- Three of these, 120° apart, enter a bushing's bore together and spread to hold it. 3,600 a year.
- Datum: the gripper's axis with the jaws closed, and the jaw's top face.
- Bores to grip: 8 to 11 mm and 14 to 16 mm, right through the part. Each jaw moves 3 mm outward.
- Jaw: 8 wide, from 4.5 to 16.5 along its radius, with 0.2 chamfers round its top.
- A 3 mm pin stands 2 high at 8; an M3 thread lies at 12.2, for a cap screw with a 5.5 mm head.
- A fixed cover lies 2 below the jaw's top.
- The finger must not turn on its pin, and must come off from above.
- Load: up to 22 N, inward or outward, 15.5 above the jaw. Payload 0.1 kg.
- Dry, indoor use.

Two bore ranges and 3 mm of travel call for two steps. Each finger is a third of a plug, 12 mm in diameter for 10 mm of height and then 7 mm for 5 mm. Spread, the steps reach 18 and 13 mm. Chamfers of 1 mm lead into the bore, and 0.2 mm gaps keep closed fingers apart.

The 12 mm step ends at radius 6, just inside the pin's hole. The screw head clears the step but laps the mouth of that hole by 0.25 mm; this does no harm, as the pin ends 1 mm below the plate's top.

The plate is 3 mm thick and 14 mm wide. Two ribs under it straddle the jaw and stop the finger turning; at 1.2 mm deep they clear the cover by 0.8 mm. An outward load tips the finger about the jaw's outer edge and pulls on the screw with 22 × 15.5 / 4.1 = 83 N, little for an M3.

Stainless 303 mills cleanly and needs no plating. All steps are cut from one zero, so three fingers match. An M2 hole beside the screw takes a set screw.

CAD program (OpenSCAD, mm):

```openscad
// Finger. A third of the stepped plug on its plate; the origin is on the gripper's axis when closed.

$fn = 96;

JAW_COUNT = 3;
SECTOR = 360 / JAW_COUNT;
BETWEEN = SECTOR / 2;  // half the finger's sector
PIN_R = 8;  // the jaw pins' circle, closed
HEAD_D = 44;
LEAD_IN = 0.3;
EDGE = 0.2;
PIN_D = 3;  // the top is 3 e8
JAW_W = 8;
SCREW_PITCH = 4.2;
M2 = 2;
PLATE_W = 14;
PLATE_T = 3;
PLATE_R = 16.5;
FINGER_CHAMFER = 1;
SEAM = 0.2;
// diameter and height
LOWER_STEP = [12, 10];
UPPER_STEP = [7, 5];
TIP = [2.6, 0.8];
FINGER_H = PLATE_T + LOWER_STEP[1] + UPPER_STEP[1] + TIP[1];
FINGER_HOLE = 3.4;
// two ribs under the plate straddle the jaw, 8 H7, and clock the finger both ways
RIB_FROM = 4.5;
RIB_TO = 11.5;
RIB_W = 1.5;
RIB_H = 1.2;
SET_SCREW_X = 13.7;
SET_SCREW_Y = -5;
eps = 0.01;

// The whole stepped plug on its round plate.
module plug() {
    lower_top = PLATE_T + LOWER_STEP[1];
    upper_top = lower_top + UPPER_STEP[1];
    c = FINGER_CHAMFER;
    rotate_extrude()
        polygon([
            [0, 0],
            [PLATE_R, 0],
            [PLATE_R, PLATE_T - c],
            [PLATE_R - c, PLATE_T],
            [LOWER_STEP[0] / 2, PLATE_T],
            [LOWER_STEP[0] / 2, lower_top - c],
            [LOWER_STEP[0] / 2 - c, lower_top],
            [UPPER_STEP[0] / 2, lower_top],
            [UPPER_STEP[0] / 2, upper_top - c],
            [UPPER_STEP[0] / 2 - c, upper_top],
            [TIP[0] / 2, upper_top],
            [TIP[0] / 2, FINGER_H],
            [0, FINGER_H]
        ]);
}

// The finger's sector: a 120 degree point and two parallel sides, which run out past the plate's arc.
module finger_plan() {
    point = SEAM / 2 / sin(BETWEEN);
    side = PLATE_W / 2;
    corner = point + side / tan(BETWEEN);
    polygon([[point, 0], [corner, -side], [HEAD_D, -side], [HEAD_D, side], [corner, side]]);
}

// Two ribs, with a lead-in for the jaw along their inner edges.
module finger_ribs() {
    inner = JAW_W / 2;
    outer = inner + RIB_W;
    for (m = [0, 1])
        mirror([0, m, 0])
            translate([RIB_FROM, 0, 0])
                rotate([90, 0, 90])
                    linear_extrude(RIB_TO - RIB_FROM)
                        polygon([
                            [inner + LEAD_IN, -RIB_H],
                            [outer, -RIB_H],
                            [outer, eps],
                            [inner, eps],
                            [inner, LEAD_IN - RIB_H]
                        ]);
}

// A hole through the plate, countersunk on top and chamfered below.
module countersunk_hole(d, sink_d, angle, edge) {
    slope = tan(angle / 2);
    sink = (sink_d - d) / 2 / slope;
    rotate_extrude()
        polygon([
            [0, -eps],
            [d / 2 + edge + eps, -eps],
            [d / 2, edge],
            [d / 2, PLATE_T - sink],
            [sink_d / 2 + eps * slope, PLATE_T + eps],
            [0, PLATE_T + eps]
        ]);
}

difference() {
    union() {
        intersection() {
            plug();
            translate([0, 0, -eps])
                linear_extrude(FINGER_H + 2 * eps)
                    finger_plan();
        }
        finger_ribs();
    }

    translate([PIN_R, 0, 0])
        countersunk_hole(PIN_D, FINGER_HOLE, 140, LEAD_IN);

    translate([PIN_R + SCREW_PITCH, 0, -eps])
        cylinder(d = FINGER_HOLE, h = PLATE_T + 2 * eps);

    translate([SET_SCREW_X, SET_SCREW_Y, 0])
        countersunk_hole(M2, M2 + 2 * EDGE, 90, EDGE);

    // the plate's long top edges
    for (side = [1, -1])
        translate([0, side * PLATE_W / 2, PLATE_T])
            rotate([45, 0, 0])
                cube([HEAD_D, EDGE, EDGE], center = true);
}
```
